Lower half of a desktop touch terminal, 2,000 a year. Origin: middle of the underside; y runs to the back.

- Lid: its skirt, 103.6 wide inside, from y −63.8 to 67.8, goes over you; its front is bowed, and lies 7 further back, at y −56.8, at the sides; its edge is at z 18.7 at y 0, rising 14° to the back. Its screw bosses end at x ±45: z 6 at y −44, z 31 at y 44. The 2.9 mm screws come from below.
- Display: 77 wide, 64 deep, centred near y 16; carry it from below. Its back is at z 23.9 at y 0, rising 16°.
- Board: 66 x 58, centred at y 24.5, underside at z 6.5; 2.2 mm screws at x ±28.5, y 0 and 32.5.
- Back wall, outer face at y 57: an 8 mm round socket at x −22, z 18; plugs 12 mm across at x 21, z 14.6 and x 2, z 13.6.

Fingers press the display; splashes get wiped off.

This is a shallow tray with many fixed points, so an ABS moulding suits it: it is tough, wipes clean, and takes screws directly. The wall is 2.2 mm throughout.

The rim is 103 mm wide, 0.3 mm clear of the lid on each side, and reaches 2 mm up into the skirt, so splashes run off outside. Four pillars meet the lid's bosses. They are hollow from below, which sinks the screw heads and avoids thick plastic.

Four posts, 5.4 mm at the foot, carry the board at 6.5 mm, with 1.8 mm holes for its screws. The display rests on four ribs cut off at its own 16° slope. They start 35 mm from the middle, outside the board, and reach about 3 mm under the display's edges, so a finger's push goes straight to the floor.

The back wall has an 8.2 mm hole and two openings 12.8 mm square. A single slide in the mould forms all three.

The model, in build123d:

```python
"""Terminal base."""

from functools import cache
from math import cos, radians, sin, tan
from build123d import *

DRAFT = 1
CLEAR = 3.2
BOARD_PILOT = 1.8
AXIS_Z = 28
SOCKET_D = 8
T_HALF, T_FRONT, T_BACK, T_BOW, T_TOP, T_TILT, T_SKIRT, T_SKIRT_TILT, T_HEEL, T_WALL = 54, -66, 70, 7, 32.7, 16, 18.7, 14, 57, 2.2
T_RIM = T_SKIRT + 2  # the base reaches into the skirt
SCREEN_Y = 13.5
FACE_T = 3
DISPLAY = (77, 64, 4.5)
DISPLAY_Z = FACE_T + 1
T_SCREWS = [(x, y, z) for x in (-45, 45) for y, z in ((-44, 6), (44, 31))]
T_BOARD_Y = 24.5
T_BOARD_Z = 6.5
T_POSTS = [(x, T_BOARD_Y + y) for x in (-28.5, 28.5) for y in (-24.5, 8)]
LINK_AT, JACK_AT, USB_AT = (-22, 18), (21, 14.6), (2, 13.6)  # sockets in the back wall


def outline(points, plane=Plane.XY):
    """A polygon; a third number rounds that corner."""
    with BuildSketch(plane) as sketch:
        Polygon(*[p[:2] for p in points], align=None)
        for x, y, radius in (p for p in points if len(p) == 3):
            fillet(sketch.vertices().sort_by_distance((x, y, 0))[0], radius)
    return sketch.sketch


def revolved(profile):
    """A profile of (radius, height) turned about z."""
    with BuildPart() as body:
        revolve(outline(profile, Plane.XZ), Axis.Z)
    return body.part


def rod(d, start, end, at=(0, 0), draft=0.0):
    """An upright round; with draft it narrows from start to end."""
    r = d / 2
    return Pos(*at) * revolved([(0, start), (r, start), (r - abs(end - start) * tan(radians(draft)), end), (0, end)])


def toward(way, at=(0, 0, AXIS_Z)):
    """Puts a piece's z along a level direction."""
    return Pos(at) * {"-y": Rot(90, 0, 0), "+y": Rot(-90, 0, 0), "+x": Rot(0, 90, 0), "-x": Rot(0, -90, 0)}[way]


def along_y(x, z, d, start, end, draft=0.0):
    return toward("+y", (x, 0, z)) * rod(d, start, end, draft=draft)


def tilted(z, angle, y=0):
    return Plane((0, y, z + y * tan(radians(angle))), (1, 0, 0), (0, -sin(radians(angle)), cos(radians(angle))))


SCREEN_PLANE = tilted(T_TOP, T_TILT, SCREEN_Y)


def terminal_plan(z, angle, half, front, back, corner):
    """The bow-fronted outline, on a plane that rises toward the back."""
    k = 1 / cos(radians(angle))
    with BuildSketch(tilted(z, angle)) as plan:
        with BuildLine():
            bow = ThreePointArc((-half, (front + T_BOW) * k), (0, front * k), (half, (front + T_BOW) * k))
            Polyline(bow @ 1, (half, back * k), (-half, back * k), bow @ 0)
        make_face()
        fillet(plan.vertices(), corner)
    return plan.sketch


@cache
def base_body(inset):
    half, front, back = T_HALF - T_WALL - 0.3 - inset, T_FRONT + T_WALL + 0.3 + inset, T_BACK - T_WALL - 0.8 - inset
    heel, under = T_HEEL - inset, 33 + inset
    with BuildPart() as body:
        loft([terminal_plan(inset, 0, half - 0.8, front + 0.3, back - 0.6, 3 - inset), terminal_plan(T_RIM, T_SKIRT_TILT, half, front, back, 3 - inset)], ruled=True)
        extrude(outline([(heel, 0), (heel + 0.5, under - 5, 4 + inset), (T_BACK, under), (T_BACK, 0)], Plane.YZ), 60, both=True, mode=Mode.SUBTRACT)
    return body.part


with BuildPart() as base:
    add(base_body(0))
    add(base_body(T_WALL), mode=Mode.SUBTRACT)
    for x, y, z in T_SCREWS:
        add(rod(10.4, 0, z, (x, y), 0.6))
        add([rod(6.6, 0, z - 2.5, (x, y), 0.6), rod(CLEAR, 0, z, (x, y))], mode=Mode.SUBTRACT)
    for at in T_POSTS:
        add(rod(5.4, T_WALL, T_BOARD_Z, at, DRAFT))
        add(rod(BOARD_PILOT, T_BOARD_Z, 1.1, at, 0.6), mode=Mode.SUBTRACT)
    with BuildPart():  # four ribs carry the display
        with BuildSketch(Plane.XY.offset(1)):
            with Locations(*[(x, y) for x in (-42.6, 42.6) for y in (-12, 24)]):
                Rectangle(15, 1.9)
        extrude(amount=40, taper=0.5)
        split(bisect_by=SCREEN_PLANE.offset(-DISPLAY_Z - DISPLAY[2]), keep=Keep.BOTTOM)
        add(Solid.make_box(98.6, 200, 100, Plane((-49.3, -100, 0))), mode=Mode.INTERSECT)
    add(along_y(*LINK_AT, SOCKET_D + 0.2, T_HEEL - 5, T_HEEL + 5), mode=Mode.SUBTRACT)
    with Locations(*[(x, T_HEEL, z) for x, z in (JACK_AT, USB_AT)]):  # plugs of 12 across go in to the sockets' faces
        Box(12.8, 10, 12.8, mode=Mode.SUBTRACT)

result = base.part
```
